Each linear slide carries three light switches on its side wall, so 3,000 of these holders are needed a year. Datum: the wall's outer face and the machine bed.

- Wall: a slot at 33.5 mm height takes M3 square nuts, 5.5 mm wide, anywhere along the travel. The fitter sets each switch by sliding it.
- Switch: foot 18 × 11 mm, 12 mm high, with two M2.5 screws 13 mm apart along the travel. The foot's two long lower edges are chamfered 1.2 mm, which clears a bend of 1.2 mm inside radius. A gap 5 mm wide and 7 mm deep opens upward, in the middle of its width. A 4 mm lead boot leaves the middle of the underside.
- The carriage's flag passes 5.8 to 6.6 mm from the wall, its lower edge at 22.3 mm height. It must enter the gap by at least 4 mm without touching.
- A switch must come off with its lead and plug attached.
- Room: 20 mm out from the wall, and other leads run along the bed below.
- Two neighbouring switches sit 21 mm apart.

An angle with one bend does everything asked: a back against the wall and a shelf under the switch. It is laser cut from 1.2 mm 5052-H32, which bends without cracking, then tumbled and anodised.

The shelf's top is at 15.2 mm height, so the switch ends at 27.2 mm. The flag dips 4.9 mm into the gap and clears its floor by 2.1 mm. The switch's screw holes lie 6.9 mm from the wall, which leaves the flag 1.4 mm on one side and 2.8 mm on the other.

A notch 5 mm wide runs from the lead boot to the shelf's front edge. The switch lifts off with its lead, and no plug has to pass through a hole.

Two 3.4 mm holes, 8 mm apart, take the slot screws. One screw would let the bracket swing; two hold it level. The width is 19 mm, so neighbours at 21 mm keep 2 mm between them. The shelf reaches 13 mm out.

The part in CadQuery (millimetres):

```python
"""Sensor bracket. Its back lies on y = 0, the wall's outer face; drawn at its height above the machine bed, z = 0."""

import cadquery as cq

CLEAR = {2.5: 2.9, 3: 3.4, 4: 4.5}
SLOT_Z = 33.5
SENSOR_W = 11
SENSOR_PITCH = 13
BOOT_NOTCH = 5
BRACKET_W, BRACKET_T, BRACKET_Z, BRACKET_OUT, BRACKET_PITCH = 19, 1.2, (14, 38), 13, 8
SENSOR_OUT = BRACKET_T + 0.2 + SENSOR_W / 2
SENSOR_Z = BRACKET_Z[0] + BRACKET_T

bottom, top = BRACKET_Z
section = [(0, top), (0, bottom), (BRACKET_OUT, bottom), (BRACKET_OUT, SENSOR_Z), (BRACKET_T, SENSOR_Z), (BRACKET_T, top)]
bracket = (
    cq.Workplane("YZ")
    .polyline(section)
    .close()
    .extrude(BRACKET_W / 2, both=True)
    .edges(cq.selectors.NearestToPointSelector((0, BRACKET_T, SENSOR_Z)))
    .fillet(BRACKET_T)
    .edges("|X and <Y and <Z")
    .fillet(2 * BRACKET_T)
)
bracket = (
    bracket.copyWorkplane(cq.Workplane("ZX", origin=(0, BRACKET_T, SLOT_Z)))
    .pushPoints([(0, side * BRACKET_PITCH / 2) for side in (-1, 1)])
    .hole(CLEAR[3])
)
bracket = (
    bracket.copyWorkplane(cq.Workplane("XY", origin=(0, 0, bottom)))
    .pushPoints([(0, BRACKET_OUT)])
    .slot2D(2 * (BRACKET_OUT - SENSOR_OUT) + BOOT_NOTCH, BOOT_NOTCH, 90)
    .cutBlind(BRACKET_T)
    .copyWorkplane(cq.Workplane("XY", origin=(0, 0, bottom)))
    .pushPoints([(-SENSOR_PITCH / 2, SENSOR_OUT), (SENSOR_PITCH / 2, SENSOR_OUT)])
    .circle(CLEAR[2.5] / 2)
    .cutBlind(BRACKET_T)
)

result = bracket
```
